To empty a sampler's drip well we need a rigid suction tube between the well and a pump hose.

Origin: centre of the well's floor; y rearward, z up, in mm. The well is 14 across and 37 deep. A 1.6 mm probe comes down at (−2, −2.5) and must stay 3 mm clear. Behind the well stands a post, from y = 14.5 to 26.5, with a 2.6 mm hole through it along y, at x = −4.5, z = 97. A set screw from above will hold the tube there. In front of the post, a wall whose front face is y = 10.5 leaves a passage only around that hole.

An elastic hose of 2 mm bore is pushed on behind the post. The liquid is dilute acid, the suction slight. As little as possible should remain in the well. 300 a year.

Stainless 316 tube, 2.5 mm outside and 1.5 mm inside, fits the post's hole with 0.1 mm to spare and stretches the 2 mm hose enough to hold it. It resists dilute nitric acid, but hydrochloric acid pits it even when dilute; where that is sampled, the tube must be of nickel alloy C-276 in the same size. The 0.5 mm wall bears the set screw.

One bend is enough. The upright leg stands at y = 2.5, which keeps it inside the well and 3.5 mm from the probe, face to face. An 8 mm radius, about three diameters, then ends exactly at the front wall's face, so the tube enters the passage straight.

The mouth is 1 mm above the floor. The ring-shaped gap there has π x 1.5 x 1 = 4.7 mm², more than the bore's 1.8, so it does not throttle the flow. Behind the post 8 mm stand out for the hose. After bending, the tube is passivated.

The part in build123d (millimetres):

```python
"""Dip tube. The post's set screw holds it beside the probe, its mouth just over the well's floor; the suction hose is pushed onto its rear end.
Drawn in the sampler's coordinates: the centre of the well's floor lies at (-73, 10.5, 25)."""

from build123d import *

def level(z):
    return Plane.XY.offset(z)


DRAIN_LEG = (21, 25)
DRAIN_POST_Y = 37
DRAIN_FLOOR = 25
DIP_X, DIP_Z, DIP_D, DIP_BORE, DIP_BEND_R = -77.5, 122, 2.5, 1.5, 8  # the drain's dip tube
DIP_Y = DRAIN_LEG[0] - DIP_BEND_R
DIP_MOUTH = DRAIN_FLOOR + 1
DIP_END = DRAIN_POST_Y + 8

with BuildPart() as tube:
    with BuildLine(Plane.YZ.offset(DIP_X)):
        FilletPolyline((DIP_Y, DIP_MOUTH), (DIP_Y, DIP_Z), (DIP_END, DIP_Z), radius=DIP_BEND_R)
    with BuildSketch(level(DIP_MOUTH)):
        with Locations((DIP_X, DIP_Y)):
            Circle(DIP_D / 2)
            Circle(DIP_BORE / 2, mode=Mode.SUBTRACT)
    sweep()

result = tube.part
```
